A quadcopter carries its battery on a plate above its circuit boards. Design that plate; positions are from the frame centre, x to the tail.

- It rests on eight M3 posts at (-70.5, ±16.2), (±36, ±10.25) and (92.5, ±9.8).
- The battery presses down with 45 N between the four middle posts, and with 90 N in the proof case.
- Two 20 mm straps wrap round the plate between x -27 and 25.
- Two camera supports, 3 mm thick and centred at y ±11.1, have tabs from x -71.5 to -66 and from -42.8 to -39.8 that locate in the plate.
- The battery lead, two 4 mm wires, drops through behind x 43.
- An 8 mm antenna connector passes through near x 80.
- Every gram counts. 2,000 a year.

I treat the 72 mm between the middle posts as a simple beam: 45 × 72 / 8 = 405 N·mm. In 2 mm phenolic laminate, a 29 mm waist with a lattice of triangular windows keeps about 13.6 mm of width at its narrowest. That gives 45 MPa, and 90 MPa in the proof case, against about 115 MPa for the sheet. Larger windows would use up the rest of the margin.

The waist has straight sides so the straps lie flat, and it widens at the posts. The post holes are plain, because countersinks would take too much of a 2 mm sheet. The tab slots have 0.1 mm of play, round corner reliefs and a lead-in on the underside, where the tabs enter. A tapering window from x 43 to 70.5 takes the battery lead, and an 8.5 mm hole takes the antenna connector. The plate is routed underside up.

The part in CadQuery (millimetres):

```python
"""Top plate. Drawn underside up."""

import math

import cadquery as cq

M3_CLEAR, M2_CLEAR = 3.2, 2.2
LEAD_IN, LEAD_ANGLE = 0.3, 90  # at the mouths of the tab slots
TOP_T = 2
CAMERA_T = 3
NOSE_POST, MID_POST, TAIL_POST = (-70.5, 16.2), (36, 10.25), (92.5, 9.8)
TOP_OUTLINE = [(-68.8, 0, 0), (-68.8, 4.5, 7), (-73, 8.7, 5), (-77.8, 9.6, 1), (-76.7, 16, 7), (-72, 20.2, 6), (-66, 20.3, 4), (-60.5, 15.3, 2), (-40.5, 15.3, 1.5), (-38.5, 16.5, 1.5), (-33, 16.2, 3), (-29.5, 14.5, 2),
               (29, 14.5, 2), (33, 16.5, 2), (39, 16.4, 3), (43, 14.8, 3), (76.5, 10.2, 2), (83, 15.5, 1.5), (96.5, 12.4, 1), (98.5, 6.6, 0.6), (90, 5.6, 1), (86.8, 0, 1.5)]
LATTICE = [
    [(1.6, 1.8, 0.8), (12, 1.8, 0.8), (1.6, 10.4, 0.8)],
    [(7, 10, 0.8), (16.5, 2.1, 0.8), (26, 10, 0.8)],
    [(21, 1.8, 0.8), (36.4, 1.8, 0.8), (29, 8.4, 0.8)],
]
NOSE_WINDOW = [(-66.5, 2.8, 0.8), (-60.5, 1.2, 1), (-55.3, 6.4, 1), (-58.5, 8.7, 1), (-67.5, 6.6, 0.8)]
CHEVRON_WINDOW = [(-46.8, 0, 0), (-46.8, 9.2, 0.8), (-44.3, 9.2, 0.8), (-41.5, 0, 2)]
LEAD_WINDOW = [(43, 0, 1.5), (47, 6, 1.5), (67, 4.2, 3), (70.5, 0, 3)]
MOUNT_SLOT_X, MOUNT_SLOT_Y, MOUNT_SLOT_PITCH, MOUNT_SLOT_L, MOUNT_SLOT_ANGLE = -54.7, 11.8, 5.2, 3.8, 60
ANTENNA_X, ANTENNA_D, ANTENNA_TIE_Y, ANTENNA_TIE_D = 80.3, 8.5, 6.8, 2.5
CAMERA_GAP = 19.2  # standard 19 mm micro camera
TOP_TABS = [(-71.5, -66), (-42.8, -39.8)]
TAB_PLAY = 0.1
RELIEF_R, RELIEF_IN = 0.8, 0.45  # cutter reliefs in the corners of the tab slots


def flip_x(corners):
    return [(-x, y, r) for x, y, r in reversed(corners)]


def flip_y(corners):
    return [(x, -y, r) for x, y, r in reversed(corners)]


def whole(half):
    """A half outline and its mirror image about the x axis."""
    return [c for c in half if c[1] or c[2]] + flip_y([c for c in half if c[1]])


def pair(x, y):
    return [(x, -y), (x, y)]


def four(x, y):
    return pair(-x, y) + pair(x, y)


def profile(corners):
    """The closed outline through corners (x, y, radius), each rounded to its radius."""
    arcs = []
    for before, corner, after in zip(corners[-1:] + corners[:-1], corners, corners[1:] + corners[:1]):
        point, r = cq.Vector(*corner[:2]), corner[2]
        back = (cq.Vector(*before[:2]) - point).normalized()
        ahead = (cq.Vector(*after[:2]) - point).normalized()
        half = back.getAngle(ahead) / 2
        reach = r / math.tan(half)
        middle = point + (back + ahead).normalized() * (r / math.sin(half) - r)
        arcs.append((point + back * reach, middle, point + ahead * reach))

    start, middle, end = arcs[0]
    outline = cq.Workplane("XY").moveTo(start.x, start.y).threePointArc(middle, end)
    for start, middle, end in arcs[1:]:
        outline = outline.lineTo(start.x, start.y).threePointArc(middle, end)
    return outline.close()


def slot_sizes(tabs, end_play):
    """Centre, length and width of the slots for the tabs of both camera plates."""
    return [(centre, end - start + end_play, CAMERA_T + TAB_PLAY) for start, end in tabs for centre in pair((start + end) / 2, (CAMERA_GAP + CAMERA_T) / 2)]


def tab_slot(centre, length, width, thickness):
    """What a slot takes out of a plate: it has a relief in every corner and a lead-in at its mouth."""
    slot = (
        cq.Workplane("XY", origin=(*centre, 0))
        .rect(length, width)
        .extrude(thickness)
        .rarray(length - 2 * RELIEF_IN, width - 2 * RELIEF_IN, 2, 2)
        .circle(RELIEF_R)
        .extrude(thickness)
    )
    lead_in = (
        cq.Workplane("XY", origin=(*centre, thickness - LEAD_IN))
        .placeSketch(cq.Sketch().rect(length, width).vertices().fillet(RELIEF_IN))
        .extrude(LEAD_IN, taper=-LEAD_ANGLE / 2)
    )
    return slot.union(lead_in)


def quartered(outlines):
    """Windows that repeat in all four quarters of a plate."""
    return [corners for window in outlines for corners in (window, flip_x(window), flip_y(window), flip_x(flip_y(window)))]


POSTS = pair(*NOSE_POST) + four(*MID_POST) + pair(*TAIL_POST)
TOP_SLOTS = slot_sizes(TOP_TABS, TAB_PLAY)

plate = profile(whole(TOP_OUTLINE)).extrude(TOP_T)
for window in quartered(LATTICE) + [NOSE_WINDOW, flip_y(NOSE_WINDOW), whole(CHEVRON_WINDOW), whole(LEAD_WINDOW)]:
    plate = plate.cut(profile(window).extrude(TOP_T))

for side in (-1, 1):
    plate = (
        plate.pushPoints([(MOUNT_SLOT_X + i * MOUNT_SLOT_PITCH, side * MOUNT_SLOT_Y) for i in (-1, 0, 1)])
        .slot2D(MOUNT_SLOT_L, M2_CLEAR, -side * MOUNT_SLOT_ANGLE)
        .cutBlind(TOP_T)
    )

for centre, length, width in TOP_SLOTS:
    plate = plate.cut(tab_slot(centre, length, width, TOP_T))

plate = (
    plate.pushPoints(POSTS)
    .circle(M3_CLEAR / 2)
    .cutBlind(TOP_T)
    .pushPoints([(ANTENNA_X, 0)])
    .circle(ANTENNA_D / 2)
    .cutBlind(TOP_T)
    .pushPoints(pair(ANTENNA_X, ANTENNA_TIE_Y))
    .circle(ANTENNA_TIE_D / 2)
    .cutBlind(TOP_T)
)

result = plate
```
